A test station warms its circulating water in an upright pipe vessel with a 6 kW immersion heater. This part closes the top of the vessel and holds the heater.

- Vessel: pipe 114.3 mm outside and 108.3 inside, its end bevelled at 45° down to a 0.5 mm root. The joint is permanent.
- Heater: a screw plug G1 1/2 on the vessel's axis, its male thread 20 mm long, with a hexagon 60 mm across flats that seats on the outer face. Its rods reach 400 mm below that face and end in a disc 42 mm across, which must pass through the port.
- The heater can be unscrewed and replaced.
- Pressure 40 bar, which pushes on the plug with 4 x 1790 mm² = 7.2 kN.
- Pure water with dissolved oxygen, up to 95 °C. Clean for oxygen.
- No other ports at this end.
- 40 a year.

The heater's thread decides this part. Its plug has 20 mm of thread, so the head is a flat disc 20 mm thick, turned from 316L bar, bored, tapped and passivated. No separate boss has to be welded in.

- **Port:** one G1 1/2 thread right through the middle. Its core is about 45 mm wide, so the heater's 42 mm end disc passes. The plug engages 20 / 2.309 = 8.7 turns.
- **Strength:** a plain disc of this size sees 1.24 x 4 x (54 / 20)² = 36 MPa. Doubled for the hole, that is 73, under the 115 I allow for 316L. At 12 mm thickness it would be about 200.
- **Spigot:** 107.7 mm across and 3 long. It centres the disc in the pipe with 0.3 mm of play a side and backs the weld, which goes right through the pipe's wall.
- **Outer face:** flat, so that the hexagon can seal on it; only the rim has a 2 mm chamfer.

The model, in CadQuery:

```python
"""Heater head."""

import cadquery as cq

G112 = 47.8  # ISO 228 G1 1/2
MEDIUM = (114.3, 3)  # shell pipe
HEAD_T = 20
SPIGOT = 3
HEAD_CHAMFER, SPIGOT_PLAY = 2, 0.6

d, wall = MEDIUM

result = (
    cq.Workplane("XY")
    .circle(d / 2)
    .extrude(HEAD_T)
    .faces(">Z")
    .edges()
    .chamfer(HEAD_CHAMFER)
    .union(cq.Workplane("XY").circle((d - 2 * wall - SPIGOT_PLAY) / 2).extrude(-SPIGOT))
    .cut(cq.Workplane("XY", origin=(0, 0, -SPIGOT)).circle(G112 / 2).extrude(HEAD_T + SPIGOT))
)
```
